- Right half of a mantis head that turns by hand on its neck, 30° each way; 100,000 a year.
- Datum: the head's centre; x back, y up, seam at z 0.
- The neck is a 10 mm stalk from below, leaning 8° forward, on an axis through x 1.9, y −42. Its 12.4 mm flange, 10 mm up from that point, must hold the head on; another below, with its top at 7 mm, carries it. A 10 × 1 mm O-ring at 12 mm gives friction. A lug behind the stalk, 60° wide and 7 mm in radius, at 18.9 to 20.3 mm, stops the turn. Lamp leads come up through it.
- Two trim pieces, face and crown, each reach in with a 2 mm fin on the seam, holed at (−11.5, −2.5) and (6.5, 8).
- An oval eye, 35 × 28 mm, centred at x 1, y −0.5 and tilted 8°, sits 20.2 mm from the seam on two 2.86 mm pegs, 22.8 mm apart across its length. A 3 mm lamp is behind it.
- A soft antenna, root 4.4 mm with an 8 mm flange, stands at x 1.5, z −14.3. Its 7.2 mm collar rests outside, at y 19.8.
- No screws may show.

The neck's flange is wider than its stalk, so the head has to close round it from both sides. Each half has half a collar, with a groove for the flange and, above it, a 1.8 mm band that squeezes the O-ring and is open at its top.

It is an ABS shell with a 1.7 mm wall: a ball of 23 mm radius, drawn out forward and cut off flat for the face. Three 2.3 mm screws join the halves. I drive them from this side through deep wells that open in the eye's seat, so the eye covers them. Two also pass through the fins and hold face and crown. The third is the lowest, though it still stands 18 mm above the collar. The O-ring pushes the collar apart with some 20 N at most, 52 mm below the top of the seam: 1040 N mm. Screws that hold 50 N each, 27, 24.5 and 14 mm below that top, give 3275 N mm, so the screws hold. But that sum takes the halves as rigid: below the third screw, only the shell's stiffness keeps the collar shut, against the O-ring as against a blow from the side. The first mouldings must be checked for a gap there, with the neck and O-ring in place. If the collar gapes, a rib in each half must tie it to the third screw's boss. Since the eye is cemented, the head won't open again.

The antenna slips in sideways from the seam. Its slot is 3.8 mm wide, so the 4.4 mm root snaps past, and the flange lies trapped under a shelf. Wells, slots and the eye's seat all run square to the seam. The antenna's 4.4 mm seat doesn't: it runs along y and undercuts its slot by 0.3 mm on each side, so the mould needs a small slide that draws upward.

CAD program (CadQuery, mm):

```python
"""Right head."""

import math
import cadquery as cq

DRAFT, LEAST_DRAFT = 1, 0.6
THIN = 1.5  # wall behind the eye
PLAY = 0.2  # running fits
GATE_ROOM = 0.5  # room for the scar of a gate
SHUT_OFF = 5  # degrees on faces where a mould's steel meets steel
CLEAR = 2.6


def polar(radius, angle):
    return radius * math.cos(math.radians(angle)), radius * math.sin(math.radians(angle))


NECK_AT, NECK_LEAN, HEAD_AT, HEAD_DIP = (-62, 28), 22, (-74, 68.5), 14
SKULL_R, SNOUT, FACE_X, HEAD_WALL = 23, 31, -21.5, 1.7
EYE_AT = (1, -0.5)
EYE_TILT = 8
EYE_SIZE = (17.5, 14)
EYE_FLOOR = 20.2
EYE_RIM = 3.4
EYE_RIM_OUT = 22
EYE_PEGS, EYE_PEG_D, EYE_PEG_L, LENS_GATE = [(0, -11.4), (0, 11.4)], 3, 3, 14.8
HEAD_SCREWS = [(-11.5, -2.5), (6.5, 8), (10, -5)]  # through the face's fin, through the crown's fin, and the lowest
FIN_T, HEAD_WELLS = 2, (9, 2.4)  # the floors of the wells, left and right
CROWN_ANGLE = 55
ANTENNA_AT = (1.5, 14.3)
ANTENNA_SEAT = 19.8
ANTENNA_ROOT_D, ANTENNA_GRIP, ANTENNA_SLOT, ANTENNA_WAY = 4.4, 4.4, 3.8, 7.6  # it snaps in from the seam, and the crown shuts the way behind it
ANTENNA_FLANGE_D, ANTENNA_FLANGE_T = 8, 1.8  # trapped inside the head
NECK_D, COLLAR = 10, (7.2, 19.5)
HEAD_SWING, HEAD_LUG, NECK_RING_AT, NECK_RING_GAP = 30, 30, 12, 0.75  # the O-ring is squeezed by a quarter


def turned(profile, at=(0, 0)):
    """A profile of (radius, z) corners revolved about z."""
    return cq.Workplane("XZ").polyline(profile).close().revolve(360, (0, 0, 0), (0, 1, 0)).translate((at[0], at[1], 0))


def post(d, z0, z1, at=(0, 0), draft=DRAFT):
    """A round boss or core pin, d across at z0, narrowing by the draft toward z1."""
    end = d / 2 - abs(z1 - z0) * math.tan(math.radians(draft))
    return turned([(0, z0), (d / 2, z0), (end, z1), (0, z1)], at)


def hole(d, z0, z1, at=(0, 0)):
    return post(d, z0, z1, at, 0)


def led_hole(d, z0, z1, at=(0, 0), lead=0.3):
    """A hole from its mouth at z0, with a lead-in chamfer."""
    way, r = math.copysign(lead, z1 - z0), d / 2
    return turned([(0, z0), (r + lead, z0), (r, z0 + way), (r, z1), (0, z1)], at)


def half_space(origin, normal, reach=300):
    """All that lies on the side of the plane that its normal points to."""
    plane = cq.Plane(origin, (0, 1, 0), normal)
    return cq.Workplane(plane).box(2 * reach, 2 * reach, reach, centered=(True, True, False))


def skull(wall=0):
    """A ball that is drawn out forward into the snout."""
    r, snout = SKULL_R - wall, SNOUT - wall
    return (
        cq.Workplane("XZ")
        .moveTo(-snout, 0)
        .ellipseArc(snout, r, 180, 270)
        .threePointArc(polar(r, -45), (r, 0))
        .close()
        .revolve(360, (0, 0, 0), (1, 0, 0))
    )


EYE = cq.Location((EYE_AT[0], EYE_AT[1], 0), (0, 0, 1), EYE_TILT)
NECK_IN_HEAD = cq.Location((0, 0, 0), (0, 0, 1), -HEAD_DIP) * cq.Location(
    (NECK_AT[0] - HEAD_AT[0], NECK_AT[1] - HEAD_AT[1], 0), (0, 0, 1), NECK_LEAN
)


def on_eye(x, y):
    """The place in the head of a point given in the eye's frame."""
    return (EYE * cq.Location((x, y, 0))).toTuple()[0][:2]


def oval(more, z0, z1):
    """The eye's outline grown by more, from z0 narrowing to z1."""
    a, b = (size + more for size in EYE_SIZE)
    less = abs(z1 - z0) * math.tan(math.radians(DRAFT))
    return (
        cq.Workplane(cq.Plane(EYE))
        .workplane(offset=z0)
        .ellipse(a, b)
        .workplane(offset=z1 - z0)
        .ellipse(a - less, b - less)
        .loft(ruled=True)
    )


def on_neck(profile):
    """A profile of (radius, height up the neck's axis from x 1.9, y -42) revolved about the neck."""
    solid = cq.Workplane("ZY").polyline([(-r, y) for r, y in profile]).close().revolve(360, (0, 0, 0), (0, 1, 0))
    return cq.Workplane(obj=solid.val().moved(NECK_IN_HEAD))


def fin_slot():
    # the crown's screw, across the way that the crown faces
    x, y = HEAD_SCREWS[1]
    across = y * math.cos(math.radians(CROWN_ANGLE)) - x * math.sin(math.radians(CROWN_ANGLE))
    return (
        cq.Workplane("XY", origin=(SKULL_R - 2, across, -1))
        .rect(12, 8.8)
        .extrude(FIN_T / 2 + 1.1, taper=SHUT_OFF)
        .rotate((0, 0, 0), (0, 0, 1), CROWN_ANGLE)
    )


def head_room(wall=HEAD_WALL):
    """The room inside a half of the head, above the collar's upper bearing."""
    top = COLLAR[1]
    return (
        skull(wall)
        .union(oval(EYE_RIM - wall + 0.3, -1, EYE_FLOOR))
        .cut(half_space((0, 0, EYE_FLOOR - THIN * wall / HEAD_WALL), (0, 0, 1)))
        .cut(on_neck([(0, 0), (14, 0), (14, top + 1), (0, top + 0.8)]))
    )


def antenna_seat(d, y0, y1):
    x, z = ANTENNA_AT
    return cq.Workplane("XZ", origin=(x, y0, z)).circle(d / 2).extrude(y0 - y1)


def antenna_way(width, y0, y1):
    """A slot from the seam to the antenna's place, where it ends round."""
    x, z = ANTENNA_AT
    r = width / 2
    return (
        cq.Workplane("XZ", origin=(0, y0, 0))
        .moveTo(x + r, 0)
        .lineTo(x + r, z)
        .threePointArc((x, z + r), (x - r, z))
        .lineTo(x - r, 0)
        .close()
        .extrude(y0 - y1)
    )


def antenna_keyhole(top):
    """The way for the antenna's collar, up to top, and under it the slot and seat of its root."""
    low = ANTENNA_SEAT - ANTENNA_GRIP - 0.5
    return [
        antenna_way(ANTENNA_WAY, ANTENNA_SEAT, top),
        antenna_way(ANTENNA_SLOT, low, ANTENNA_SEAT),
        antenna_seat(ANTENNA_ROOT_D, low, ANTENNA_SEAT),
    ]


def flange_room():
    (x, z), high = ANTENNA_AT, ANTENNA_FLANGE_T + 2 * PLAY
    return (
        cq.Workplane("XY", origin=(x, ANTENNA_SEAT - ANTENNA_GRIP + PLAY - high / 2, 0))
        .rect(ANTENNA_FLANGE_D + 0.6, high)
        .extrude(z + ANTENNA_FLANGE_D / 2 + PLAY, taper=LEAST_DRAFT)
    )


def antenna_shelf():
    """Inside the skull, the shelf that the antenna's flange lies under; outside, the boss for its collar."""
    (x, z), low = ANTENNA_AT, ANTENNA_SEAT - ANTENNA_GRIP
    shelf = (
        cq.Workplane(cq.Plane((x, low + 5, z + 4), (1, 0, 0), (0, 0, -1)))
        .rect(ANTENNA_WAY + 2.2, 10)
        .extrude(z + 4 - 7, taper=LEAST_DRAFT)
        .intersect(skull(HEAD_WALL / 2))
    )
    boss = antenna_way(ANTENNA_WAY - PLAY, low, ANTENNA_SEAT).intersect(half_space((0, 0, z - 5), (0, 0, 1)))
    return [shelf, boss]


def head_stop(inner, outer, half_angle, low, top):
    """A sector behind the neck, which stands along y."""
    sector = (
        cq.Workplane("XZ", origin=(0, low, 0))
        .moveTo(*polar(inner, -half_angle))
        .threePointArc((inner, 0), polar(inner, half_angle))
        .lineTo(*polar(outer, half_angle))
        .threePointArc((outer, 0), polar(outer, -half_angle))
        .close()
        .extrude(low - top)
    )
    return cq.Workplane(obj=sector.val().moved(NECK_IN_HEAD))


def head_half():
    (low, top), bore, squeeze = COLLAR, (NECK_D + PLAY) / 2, NECK_D / 2 + NECK_RING_GAP
    rim = oval(EYE_RIM + 0.3, -1, EYE_RIM_OUT).faces(">Z").edges().fillet(1.8)
    pegs = [on_eye(*at) for at in EYE_PEGS]

    half = (
        skull()
        .union(rim)
        .union(on_neck([(0, low + 0.2), (7.4, low), (12, top + 5), (0, top + 5)]))
        .cut(head_room())
        .cut(on_neck([(0, 0), (bore, 0), (bore, top + 3), (0, top + 3)]))
        .cut(on_neck([
            (0, low + 1.7), (6.4, low + 1.9), (6.5, low + 3.8), (squeeze, low + 3.9),
            (squeeze, NECK_RING_AT + 0.9), (7.3, NECK_RING_AT + 1), (8.8, top - 0.9), (0, top - 0.7),
        ]))
        .cut(half_space((0, 0, 0), (0, 0, -1)))
        .cut(half_space((FACE_X, 0, 0), (-1, 0, 0.012)))
        .cut(oval(0.4, EYE_FLOOR + 5, EYE_FLOOR))
        .cut(fin_slot())
        .cut(head_stop(4, NECK_D / 2 + 2.3, HEAD_SWING + HEAD_LUG, top - 2, top + 2))
    )

    for k, at in enumerate(HEAD_SCREWS):
        half = half.union(post(8, EYE_FLOOR - 0.5, FIN_T / 2 if k < 2 else 0, at, 0.7))
    for solid in antenna_shelf():
        half = half.union(solid)
    for at in pegs:
        half = half.union(post(EYE_PEG_D + 2.2, EYE_FLOOR - 1, EYE_FLOOR - EYE_PEG_L, at))

    for room in [*antenna_keyhole(SKULL_R + 1), flange_room()]:
        half = half.cut(room)
    half = half.cut(hole(3, EYE_FLOOR - THIN - 1, EYE_FLOOR, EYE_AT))
    for at in pegs:
        half = half.cut(led_hole(EYE_PEG_D, EYE_FLOOR, EYE_FLOOR - EYE_PEG_L, at, 0.2))
    for way in (-1, 1):
        half = half.cut(hole(2, EYE_FLOOR - GATE_ROOM, EYE_FLOOR, on_eye(way * LENS_GATE, 0)))
    return half


head = head_half().mirror("XY")
for at in HEAD_SCREWS:
    head = head.cut(post(5.2, -EYE_FLOOR - 1, -HEAD_WELLS[1], at, 0.7)).cut(hole(CLEAR, 0, -10, at))

result = head
```
